A toy robot's chest has a lit window, and this part fills it. It lets out the light of a white lamp and lets in 38 kHz infrared for a receiver behind it. The opening is cut in a 2 mm ABS shell that bulges to about 31 mm ahead of the torso's side seam. Measured from the floor, it starts at 93 mm, rises to 128.7 mm at two lobes and dips to 112.6 mm between them; it is 61.4 mm wide and symmetrical. It has these sizes 26 mm ahead of the seam, and narrows toward the front by 0.8° a side. Behind it, the lamp's tip reaches 25.6 mm ahead of the seam, and the circuit board's face 17 mm. The part goes in from inside, before the board. A child may press on it from the front with 110 N. The toy is used indoors, and 200,000 are needed a year.

The part has to pass light and infrared and join an ABS shell for good, so I mould it in clear ABS with a blue tint, which cements well to its own kind. The window stands 1.5 mm proud of the chest, with a rounded edge and 0.15 mm of gap all round. It is hollow, with a front wall of 1.5 mm, which keeps the thickness even and leaves the lamp its room.

A flange, nearly 1.3 mm thick, reaches 1.2 mm behind the shell. Since the part comes from inside, a press from the front pulls on the cement. The outline is about 174 mm long, so the joint has some 209 mm², and 110 N makes 0.5 MPa, which is little for cemented ABS. The flange follows the curve of the shell's inner face with 0.03 mm left for the cement. A row of 58 low beads runs 2.5 mm inside the border.

The model, in CadQuery:

```python
"""Chest lens."""

import math
import cadquery as cq

FRONT = -1
WALL = 2.0
TORSO = [(55.8, 3.5, 4, 4, 2), (57, 10.3, 11.5, 11, 2.1), (60, 18, 19.5, 18, 2.3), (64.5, 24.2, 24.5, 22, 2.5), (71, 30, 27.8, 25, 2.7),
         (80, 34.5, 30, 27, 2.8), (91, 37.2, 31, 28, 2.8), (100, 37, 31.3, 28.3, 2.8), (110, 39, 31.3, 28.3, 2.8), (120, 38.7, 30.2, 28, 2.8),
         (129, 36.6, 27.6, 26, 2.8), (136, 32.8, 23.3, 22.5, 2.7), (140, 28.3, 19.6, 19, 2.5), (142.5, 23, 17, 17, 2.2), (144, 18, 13, 13, 2)]
CHEST_LINE = [(0, 93), (7.5, 93.6), (14, 96.2), (19, 100.7), (23, 105.8), (27.3, 109.3), (30.1, 112.2), (30.7, 116.5), (29.6, 122.3), (26.5, 127),
              (21.6, 128.7), (17, 127), (13.7, 122.6), (10.8, 117.4), (6.3, 113.7), (0, 112.6)]
CHEST_BEADS, BEAD_D = 58, 2.2


def bisect(values, limit):
    """How many of the rising values are not above the limit."""
    return sum(value <= limit for value in values)


def running(steps):
    """The running total of the steps, from 0."""
    totals = [0]
    for step in steps:
        totals.append(totals[-1] + step)
    return totals


def both(half):
    """A line on the right of the middle, and its mirror image: a closed outline."""
    return [*half, *[(-u, *rest) for u, *rest in reversed(half) if u]]


def outline(points, y, grow=0.0):
    """A closed spline at y through points (x, z), grown all round."""
    corners = [cq.Vector(u, v, 0) for u, v in points]
    following = corners[1:] + corners[:1]
    ends = []
    for k, corner in enumerate(corners):
        come, go = (corner - corners[k - 1]).normalized(), (following[k] - corner).normalized()
        out = cq.Vector(come.y + go.y, -come.x - go.x, 0).normalized()
        end = corner + out * grow
        ends.append(cq.Vector(end.x, y, end.y))
    parameters = running((b - a).Length for a, b in zip(corners, following))
    return cq.Wire.assembleEdges([cq.Edge.makeSpline(ends, periodic=True, parameters=parameters)])


def prism(points, root, tip, draft, at, grow=0.0):
    """The outline drawn from root to tip, narrowing by the draft; it has its size at 'at'."""
    slope = math.tan(math.radians(draft)) * math.copysign(1, tip - root)
    return cq.Workplane(obj=cq.Solid.makeLoft([outline(points, y, grow + slope * (at - y)) for y in (root, tip)], True))


def section(place, row, past, lean):
    """Half of a section: from u0 over its widest line to u1, each quarter a superellipse. It starts 'past' behind the parting."""
    s, u0, u1, apex, high, n0, n1 = row
    high, fine = high + past, []
    for k in range(241):
        t = k * math.pi / 240
        half, n = (u0 - apex, n0) if k <= 120 else (u1 - apex, n1)
        rise = math.sin(t) ** (2 / n) if 0 < k < 240 else 0
        fine.append(place(s, apex + (half - math.copysign(min(lean * high, 0.5 * abs(half)), half) * rise) * abs(math.cos(t)) ** (2 / n), high * rise - past))
    run = running((b - a).Length for a, b in zip(fine, fine[1:]))
    marks = [(bisect(run, length := run[-1] * k / 12) - 1, length) for k in range(1, 12)]
    points = [fine[0], *(fine[i] + (fine[i + 1] - fine[i]) * ((length - run[i]) / (run[i + 1] - run[i])) for i, length in marks), fine[-1]]
    ways = [place(0, lean, way).normalized() * (run[-1] / 12) for way in (1, -1)]
    return cq.Wire.assembleEdges([
        cq.Edge.makeSpline(points, tangents=ways, parameters=list(range(13)), scale=False),
        cq.Edge.makeLine(fine[-1], fine[0]),
    ])


def faired(rows, wall, count):
    """Rows at even steps on curves through the given ones, set in by the wall (out, if it is negative)."""
    gap = lambda a, b: math.hypot(b[0] - a[0], max(abs(b[i] - a[i]) for i in (1, 2, 4)))
    steps = [gap(a, b) for a, b in zip(rows, rows[1:])]
    rates = [[(v - u) / h for u, v in zip(a, b)] for a, b, h in zip(rows, rows[1:], steps)]
    slopes = [rates[0], *([2 * p * q / (p + q) if p * q > 0 else 0 for p, q in zip(a, b)] for a, b in zip(rates, rates[1:])), rates[-1]]
    fine = []
    for k, h in enumerate(steps):
        for t in (i / round(h * 6) for i in range(round(h * 6))):
            fine.append([(1 + 2 * t) * (1 - t) ** 2 * a + t * (1 - t) ** 2 * h * p + t * t * (3 - 2 * t) * b + t * t * (t - 1) * h * q for a, b, p, q in zip(rows[k], rows[k + 1], slopes[k], slopes[k + 1])])
    fine.append(list(rows[-1]))
    if wall:
        stations, pick, inset = [r[0] for r in fine], min if wall > 0 else max, []
        for r in fine:
            near = [(q, math.copysign(math.sqrt(abs(wall**2 - (q[0] - r[0]) ** 2)), wall)) for q in fine[bisect(stations, r[0] - abs(wall)):bisect(stations, r[0] + abs(wall))]]
            u0, u1, high = -pick(-q[1] - w for q, w in near), pick(q[2] - w for q, w in near), pick(q[4] - w for q, w in near)
            if stations[0] + wall <= r[0] <= stations[-1] - wall and u1 - u0 > 3 and high > 1.2:
                inset.append([r[0], u0, u1, min(max(r[3], u0 + 1.4), u1 - 1.4), high, *r[5:]])
        fine = inset
    run = running(gap(a, b) for a, b in zip(fine, fine[1:]))
    marks = [(min(bisect(run, length := run[-1] * k / (count - 1)), len(run) - 1) - 1, length) for k in range(count)]
    return [[a + (b - a) * (length - run[i]) / (run[i + 1] - run[i]) for a, b in zip(fine[i], fine[i + 1])] for i, length in marks]


def form(rows, side, wall=0.0, count=20, past=1.3, draft=1.5):
    """One half of a sculpted body, lofted through rows (station, u0, u1, u of the widest line, height, fullness toward u0 and u1).
    It reaches a little past its parting plane."""
    place = lambda s, u, w: cq.Vector(u, w * side, s)
    sections = [section(place, row, past + 0.15 * wall, math.tan(math.radians(draft))) for row in faired(rows, wall, count)]
    return cq.Workplane(obj=cq.Solid.makeLoft(sections))


def on_skin(body, x, z):
    """Where a line along y leaves the front of the body, and the normal there."""
    inside = cq.Edge.makeLine(cq.Vector(x, -60, z), cq.Vector(x, 0, z)).intersect(body.val())
    point = min((vertex.Center() for vertex in inside.Vertices()), key=lambda p: p.y)
    return point, body.faces("<Y").val().normalAt(point)


def dome(point, normal, d, rise):
    """A low round stud on a surface."""
    radius = (d * d / 4 + rise * rise) / (2 * rise)
    return cq.Solid.makeSphere(radius, point + normal * (rise - radius), normal, math.degrees(math.asin(max(1 - (rise + 0.45) / radius, 0))), 90, 360)


def torso_loft(wall):
    return form([(z, -half, half, 0, front, n, n) for z, half, front, back, n in TORSO], FRONT, wall, 30)


def lens(body, line, side, rise, wall, near, far):
    """A hollow lens that fills a window from inside, with a flange behind the wall."""
    bound = lambda grow: prism(line, near * side, far * side, 0.8, at=(near + far) / 2 * side, grow=grow)
    plug = body(-rise).intersect(bound(-0.15)).faces("<Y").edges().fillet(0.9)
    flange = body(wall + 0.03).intersect(bound(1.2))
    hollow = body(1.5 - rise).intersect(bound(-1.5))
    return plug.union(flange).cut(hollow).cut(body(wall + 1.3))


CHEST_SPAN = (14, 38)

line = both(CHEST_LINE)
border = outline(line, 0, -2.5)
beads = [border.positionAt(k / CHEST_BEADS) for k in range(CHEST_BEADS)]
skin = torso_loft(-1.5)
studs = [dome(*on_skin(skin, bead.x, bead.z), BEAD_D, 0.3) for bead in beads]

result = lens(torso_loft, line, FRONT, 1.5, WALL, *CHEST_SPAN).union(cq.Workplane().newObject(studs))
```
